Design the fixed axle of a wheel with a motor inside, for a slow ride-on cart on wet soil. Stations run outward from the motor's datum, in mm.

- Held in a block from -76 to -44 with a 19 mm bore. A clamp cap, 27 long and centred at -60, has its flat face 7.5 above the axis. It must stop turning and sliding.
- The inner end must pass a body wall whose inner face is at -81.5.
- Bearing 20 x 12 wide from -1 to 11, and the lip of a 20 mm shaft seal near -4.5. Both slide on from the inner end.
- Stator carrier: 20 mm bore, 28 to 40, pressed on from outside, with a 6 mm key.
- Bearing 15 x 11 wide from 49, with a 0.5 shim behind it, clamped endwise.
- Cables of 4 and 3 mm run from the motor, near station 20, into the body.
- Loads: 430 N upward at station 36, 258 N sideways at the tyre's 108 radius, 24 N m of torque.
- Quantity: 80 a year.

Everything hangs on one end of this axle, so I check the clamped section first. At the end of the flat, 82 mm from the load, 430 N and the side force give 63 N m. With the flat and a 10 mm cable bore the section modulus is about 530 mm³, so the stress is 119 MPa. Quenched and tempered 42CrMo4 bears that easily, and it can be hardened where the seal runs.

I turn it from both ends. The shank is 19 mm, so bearing and seal pass it freely; a short cone leads them up to the ground 20 mm land. A 25 mm collar stops the bearing on one side and the carrier on the other. A cross slot of 8 x 14 mm through the collar lets the cables into the bore.

The milled flat is 27.2 mm long, so the 27 mm cap drops in and locks the axle both ways. The tip has an M6 thread for the screw that clamps the outer bearing. Zinc covers all but the ground seats.

CAD program (FreeCAD, mm):

```python
"""Axle."""

import FreeCAD as App
import Part
from FreeCAD import Vector

HUB_Y = 213  # from the centre line to the datum of each hub motor
AXLE_D, AXLE_END, AXLE_TIP = 20, -86, 59.5  # its inner end passes through the body's grommet
SHANK_D, SHANK_PLAY, SHANK_TO, SEAL_RUN = 19, 0.04, -14, -12  # the seal's lip clears the shank and its flat, and rides up a cone on to its hardened land
RING_PLAY = 0.015
CARRIER_GRIP = 0.05
COLLAR_D, COLLAR_FROM, COLLAR_TO = 25, 11, 28
CABLE_BORE, CABLE_BORE_END = 10, 24
ARBOR_THREAD, ARBOR_TAP = 6, 10  # a guide arbor screwed in here centres the shell before its magnets reach the stator; then the thrust screw takes its place
EXIT_W, EXIT_L = 8, 14  # cross slot in the collar
EXIT_AT = (COLLAR_FROM + COLLAR_TO) / 2
FLAT_AT = 7.5  # from the axis
KEY_W = 6
KEY_L = 10
KEY_AT = 34
KEYSEAT_DEPTH = 3.5
OUTER_BEARING = (15, 35, 11, 21.4)  # 6202 2RS C3
SHIM = (15, 21, 0.5)  # DIN 988, picked so that the 6004 just meets its collar
WALL_IN = 49
AXLE_SHOULDER = WALL_IN - SHIM[2]
SHANK_R, LAND_R, HUB_SEAT_R, TIP_R = (SHANK_D - SHANK_PLAY) / 2, (AXLE_D - RING_PLAY) / 2, (AXLE_D + CARRIER_GRIP) / 2, (OUTER_BEARING[0] - RING_PLAY) / 2
AXLE_PROFILE = [  # radius, station
    (SHANK_R - 0.8, AXLE_END), (SHANK_R, AXLE_END + 1.5), (SHANK_R, SHANK_TO), (LAND_R, SEAL_RUN), (LAND_R, COLLAR_FROM), (COLLAR_D / 2, COLLAR_FROM), (COLLAR_D / 2, COLLAR_TO),
    (HUB_SEAT_R, COLLAR_TO), (HUB_SEAT_R, AXLE_SHOULDER - 1), (AXLE_D / 2 - 0.5, AXLE_SHOULDER), (TIP_R, AXLE_SHOULDER), (TIP_R, AXLE_TIP - 1), (OUTER_BEARING[0] / 2 - 0.5, AXLE_TIP)]
MEMBER_L = 338
BLOCK_L = 32
FLAT_L = 27.2
BLOCK_Y = (MEMBER_L - BLOCK_L) / 2


def slot(centre, across, length, width):
    """Face of a round-ended slot that runs along z; across is the unit vector of its width."""
    side = across * (width / 2)
    end = Vector(0, 0, (length - width) / 2)
    tip = Vector(0, 0, length / 2)
    a, b = centre - side - end, centre - side + end
    c, d = centre + side + end, centre + side - end
    return Part.Face(Part.Wire([
        Part.LineSegment(a, b).toShape(),
        Part.Arc(b, centre + tip, c).toShape(),
        Part.LineSegment(c, d).toShape(),
        Part.Arc(d, centre - tip, a).toShape(),
    ]))


sections = []
for (r1, z1), (r2, z2) in zip(AXLE_PROFILE, AXLE_PROFILE[1:]):
    if z1 == z2:
        continue
    if r1 == r2:
        sections.append(Part.makeCylinder(r1, z2 - z1, Vector(0, 0, z1)))
    else:
        sections.append(Part.makeCone(r1, r2, z2 - z1, Vector(0, 0, z1)))
axle = sections[0].multiFuse(sections[1:]).removeSplitter()

# cable bore, chamfered at its mouth
axle = axle.cut(Part.makeCylinder(CABLE_BORE / 2, CABLE_BORE_END - AXLE_END, Vector(0, 0, AXLE_END)))
axle = axle.cut(Part.makeCone(CABLE_BORE / 2 + 0.5, CABLE_BORE / 2, 0.5, Vector(0, 0, AXLE_END)))

# the cap sits in the flat, and holds the axle both ways
axle = axle.cut(Part.makeBox(AXLE_D, AXLE_D, FLAT_L, Vector(-AXLE_D / 2, FLAT_AT, BLOCK_Y - HUB_Y - FLAT_L / 2)))

# arbor thread and its tapping drill
axle = axle.cut(Part.makeCylinder(ARBOR_THREAD / 2, ARBOR_TAP, Vector(0, 0, AXLE_TIP), Vector(0, 0, -1)))
axle = axle.cut(Part.makeCylinder(5 / 2, ARBOR_TAP + 2, Vector(0, 0, AXLE_TIP), Vector(0, 0, -1)))

# cable exit
cable_exit = slot(Vector(-COLLAR_D, 0, EXIT_AT), Vector(0, 1, 0), EXIT_L, EXIT_W)
axle = axle.cut(cable_exit.extrude(Vector(2 * COLLAR_D, 0, 0)))

# keyseat
keyseat = slot(Vector(0, AXLE_D / 2 - KEYSEAT_DEPTH, KEY_AT), Vector(1, 0, 0), KEY_L, KEY_W)
axle = axle.cut(keyseat.extrude(Vector(0, AXLE_D, 0)))

result = axle.removeSplitter()
Part.show(result)
```
